Holds a 2 kg battery down in a robot that may be laid on its side for transport.

Origin: the middle of the battery's underside, x across.

- The battery is 90 mm wide and 70 mm high.
- A foam pad, 80 × 50 mm and 8 mm thick, goes between battery and hold-down. It grips well when squeezed by 2 to 3 mm.
- Fixing: four M4 thumb screws at x = ±60, y = ±15, heads 16 mm across, into a plate below. The feet rest level with the battery's underside, on the same 1.5 mm tray. The tray's turned-up ends stop the battery along y, and it slides out with the battery.
- Screw ends hang from the ceiling, 80.5 mm up.
- The battery leaves along y with the hold-down on it, through a passage 141.8 mm wide.
- To be undone by hand. Five a year.

On its side, the robot loads this piece with the battery's weight, 20 N. A hat section bent from 1.5 mm 5052 takes that easily, and a 50 mm width matches the pad.

The height sets the grip. The inside is 75.4 mm high, so a 70 mm battery leaves 5.4 mm for the 8 mm pad and squeezes it by 2.6 mm. Outside, the top stands at 76.9 mm, 3.6 mm below the screw ends overhead. With the thumb screws out, the pad springs back and lifts the top to 79.5 mm, which still leaves 1 mm on the way out.

Inside width is 92 mm, 1 mm clear on each side of the battery. The legs' outer faces are then 47.5 mm from the middle, and the thumb screw heads start at 52 mm, so they turn freely.

The feet end 68 mm from the middle and pass through the 141.8 mm gap. All bends have a 1.5 mm inside radius. The blank is laser-cut; the feet are folded first, then the legs.

CAD program (FreeCAD, mm):

```python
"""Battery strap."""

import FreeCAD as App
import Part
from FreeCAD import Vector

CLEAR = {3: 3.4, 4: 4.5, 5: 5.5, 6: 6.6, 8: 9}  # ISO 273, medium
BATTERY_W = 90
BATTERY_H = 70
STRAP_T = 1.5
STRAP_BEND = 1.5
STRAP_W = 50
STRAP_SPAN = 136
STRAP_PLAY = 1
PAD_T = 8
PAD_SQUEEZE = 2.6
STRAP_H = BATTERY_H + PAD_T - PAD_SQUEEZE + STRAP_T
STRAP_SCREWS = [(i * 60, j * 15) for i in (-1, 1) for j in (-1, 1)]


def rounded_face(corners, y):
    """Face in the XZ plane at y, from square corners (x, z, radius)."""
    points = [Vector(x, y, z) for x, z, radius in corners]
    bends = []
    for i, (x, z, radius) in enumerate(corners):
        p = points[i]
        to_last = (points[i - 1] - p).normalize()
        to_next = (points[(i + 1) % len(points)] - p).normalize()
        start = p + to_last * radius
        end = p + to_next * radius
        centre = p + (to_last + to_next) * radius
        middle = centre - (to_last + to_next).normalize() * radius
        bends.append((start, middle, end, radius))
    edges = []
    for i, (start, middle, end, radius) in enumerate(bends):
        edges.append(Part.LineSegment(bends[i - 1][2], start).toShape())
        if radius > 0:
            edges.append(Part.Arc(start, middle, end).toShape())
    return Part.Face(Part.Wire(edges))


inside = BATTERY_W / 2 + STRAP_PLAY
right = [
    (inside, STRAP_H - STRAP_T, STRAP_BEND),
    (inside, 0, STRAP_BEND + STRAP_T),
    (STRAP_SPAN / 2, 0, 0),
    (STRAP_SPAN / 2, STRAP_T, 0),
    (inside + STRAP_T, STRAP_T, STRAP_BEND),
    (inside + STRAP_T, STRAP_H, STRAP_BEND + STRAP_T),
]
left = [(-x, z, radius) for x, z, radius in reversed(right)]
hat = rounded_face(right + left, -STRAP_W / 2)
strap = hat.extrude(Vector(0, STRAP_W, 0))
for x, y in STRAP_SCREWS:
    strap = strap.cut(Part.makeCylinder(CLEAR[4] / 2, STRAP_T + 2, Vector(x, y, -1)))

result = strap
Part.show(result)
```
